- Four such pins hang a sliding plate under a board on a hot press head.
- Datum: the board's underside. The pin stands in a 6 mm seat, 2 mm deep, and an M3 screw from above reaches 5.5 mm past the seat's floor.
- The plate is 8 mm thick with 6.4 mm holes. At rest its underside is 57 mm below the datum; in use it rises by up to 5 mm.
- At rest a 9 mm washer on the pin's lower end, with an M3 screw, stops the plate.
- Two of the pins also guide a spring of 7.6 mm inside diameter, which pulls on the pin with about 22 N at rest.
- A block at 235 °C is close by. Oil would burn or drip on the work, so the pin runs dry.
- 80 a year.

Seat and plate settle the length: 57 mm plus 2 mm in the board makes 59 mm, and the lower end is then flush with the resting plate. At 5.9 mm the pin enters its 6 mm seat freely. It leaves 0.5 mm in the plate's hole, which takes up scatter between four pins and growth from heat.

The pin runs dry beside a hot block, so it is stainless. Grade 303 cuts and taps well. Bar is cut to length, tapped M3 at both ends and ground centreless for a smooth sliding face.

Both threads are 9 mm deep, more than the 5.5 mm that the upper screw uses. Both ends are therefore alike, and the pin can't be fitted the wrong way round. Chamfers of 0.3 mm ease it into seat and plate. The spring's 22 N is negligible for this section.

The model, in FreeCAD:

```python
"""Hold-down pin. It stands on z = 0, its lower end; the board's underside is at z = 57."""

import FreeCAD as App
import Part
from FreeCAD import Vector

UP, DOWN = Vector(0, 0, 1), Vector(0, 0, -1)
PITCH = {3: 0.5}
SMALL_CHAMFER = 0.3
PIN_D = 5.9
PIN_SEAT, PIN_TAP = 2, 9
HOLD_PIN_L = 57


def tapped_hole(d, depth, mouth, way):
    pilot_d = d - PITCH[d]
    pilot_depth = depth + 3 * PITCH[d]
    thread = Part.makeCylinder(d / 2, depth, mouth, way)
    pilot = Part.makeCylinder(pilot_d / 2, pilot_depth, mouth, way)
    return thread.fuse(pilot).removeSplitter()


def slide_pin_holes(length):
    return [tapped_hole(3, PIN_TAP, Vector(0, 0, z), way) for z, way in ((0, UP), (length, DOWN))]


length = HOLD_PIN_L + PIN_SEAT

pin = Part.makeCylinder(PIN_D / 2, length)
pin = pin.makeChamfer(SMALL_CHAMFER, [e for e in pin.Edges if isinstance(e.Curve, Part.Circle)])
pin = pin.cut(slide_pin_holes(length))

result = pin.removeSplitter()
Part.show(result)
```
